- Keeps fingers and cables away from a pinion that drives a boom by its rack.
- Datum: the pinion's axis, at the front face of the steel plate it comes through.
- The pinion is 66 mm across its teeth and stands from 2 to 32 mm in front of the plate. It is fitted from behind, through an 80 mm hole round the same axis.
- The rack passes above, with its tooth tips 27 mm over the axis. It moves sideways and must stay clear. It lies from 10 to 40 mm in front of the plate; the bolt heads on its back stand out 5.3 mm toward the plate, and their lowest corners pass 37.5 mm above the axis.
- The boom's wall slides past 40 mm in front of the plate. A rubber hole cover on it stands out 2 mm and passes the pinion too.
- No working load, only knocks. Grease and dust.
- Needed: 40 a year.

The rack covers the top except for a gap behind it. The guard closes both sides and the bottom, and a bridge narrows that gap. The guard is a U, laser-cut as a strip of 3 mm S235 and folded twice. It is thick enough to take a knock and to be welded to the plate by its edge.

Its size follows the 80 mm hole rather than the pinion. Inside, the U is 82 mm wide and its floor lies 41 mm below the axis, so the whole edge stands on solid plate, 1 mm outside the hole. The pinion still comes through from behind, and its teeth keep 8 mm of air to the sides and the floor.

- The sides end 23 mm above the axis, 4 mm short of the rack's teeth.
- The depth of 34 mm covers the full width of the pinion and leaves 6 mm to the moving boom, or 4 mm where the hole cover passes.

The front stays open: the boom's wall closes it to that 6 mm gap. By ISO 13857 a slot of 6 mm needs 10 mm to the moving part, and the teeth turn 11 mm inside the guard's outer faces. A depth of 32 mm would cover the pinion too, but it would leave a slot of 8 mm, which needs 20 mm.

The bridge is there for a second hazard: between the rack and the plate the U alone leaves the top open by 10 mm, and a fingertip or a thin cable could reach the rear 8 mm of the turning teeth. It is a 6 mm wide strip of 2 mm sheet, folded into an inverted U 88 mm wide and welded onto the ends of the guard's sides, against the plate, with its top 36 mm above the axis. That clears the teeth by 1 mm, also while the pinion comes through, and the bolt heads by 1.5 mm. For welding, a plug in the 80 mm hole, 68 mm across at its front, carries the bridge at that height.

The bridge leaves a gap of 4 mm to the rack, and one of 4 mm to the upper edge of the hole, whose mouth it crosses. A slot of 4 mm needs 2 mm to the moving part, and the teeth turn 3 mm below the bridge's top.

The part in build123d (millimetres):

```python
"""Pinion guard. The origin lies under the middle of its floor, 44 mm below the pinion's axis and 17 mm in front of the plate; x runs along that axis toward the plate and z up."""

from build123d import *

GUARD_W, GUARD_H, GUARD_T, GUARD_L = 88, 67, 3, 34
BRIDGE_H, BRIDGE_T, BRIDGE_L = 13, 2, 6  # covers the teeth between the rack and the plate


def folded_channel(plane, wide, high, t, length):
    """Sheet with two edges folded up, on a radius of one thickness."""
    with BuildSketch(plane) as section:
        with Locations((0, high)):
            RectangleRounded(wide, 2 * high, 2 * t)
            RectangleRounded(wide - 2 * t, 2 * (high - t), t, mode=Mode.SUBTRACT)
        Rectangle(wide, 2 * high, mode=Mode.INTERSECT)
    extrude(section.sketch, length / 2, both=True)


with BuildPart() as guard:
    folded_channel(Plane.YZ, GUARD_W, GUARD_H, GUARD_T, GUARD_L)
    # The bridge stands upside down on the ends of the sides, against the plate
    bridge_top = Plane(((GUARD_L - BRIDGE_L) / 2, 0, GUARD_H + BRIDGE_H), x_dir=(0, -1, 0), z_dir=(1, 0, 0))
    folded_channel(bridge_top, GUARD_W, BRIDGE_H, BRIDGE_T, BRIDGE_L)

result = guard.part
```
